Between the two jaws of a gripper the guide channel lies open from above, and chips could fall onto the levers. Cover that gap. 1,500 a year.

From the gripper's centre, X along jaw travel:
- The channel is 12.6 mm wide. Under its edges lie two rails, their tops level, from 6.6 to 9.5 mm each side.
- A round-ended notch, 17.8 long across the channel and 5.2 wide, is cut through both edges down to the rails.
- The jaws' inner ends stand at X ±7.3 open and ±0.3 closed. Each has a slit 1.4 mm high, starting just below the rail tops, which ends at X ±16.1 open and ±9.1 closed. Below the slit the jaw's end is set back 1.6 mm, to X ±8.9 open, since the jaws are lowered into place in the open position, past the cover.
- The cover stays put while the jaws move, carries no load, and goes in from above before the jaws, without tools.

The slits fix the length within narrow limits. Open, the plate must still reach past X 7.3 to stay caught, yet stop short of 8.9 to let the jaws down past it; closed, it must stop short of 9.1. At 17 mm long its ends lie at 8.5: 1.2 mm inside the open jaws, 0.4 mm clear of the set-back ends as the jaws are lowered, and 0.6 mm short of the slits' ends when closed. The jaws therefore hold it down, and it needs no screws.

The main strip is 12 mm wide and would drop between the rails. Two round-ended tabs, 17.3 mm over both and 4.7 wide, rest on the rail tops and sit in the notch with 0.5 mm of play, which stops the plate from following a jaw.

I use 1 mm 304 stainless, thin enough for the 1.4 mm slit, laser-cut and tumbled.

The part in CadQuery (millimetres):

```python
"""Cover plate."""

import cadquery as cq

CHANNEL_W = 12.6
LIP_NOTCH_W = 5.2
LIP_NOTCH_L = CHANNEL_W + LIP_NOTCH_W
JAW_W = 12
SHEET_T = 1                                 # thickness
SHEET_R = 0.3
COVER_L, TAB_PLAY = 17, 0.5                 # its ends stay in the open jaws' slits

tabs = (
    cq.Workplane("XY")
    .slot2D(LIP_NOTCH_L - TAB_PLAY, LIP_NOTCH_W - TAB_PLAY, 90)
    .extrude(SHEET_T)
)

cover = (
    cq.Workplane("XY")
    .rect(COVER_L, JAW_W)
    .extrude(SHEET_T)
    .edges("|Z")
    .fillet(SHEET_R)
    .union(tabs)
)

result = cover
```
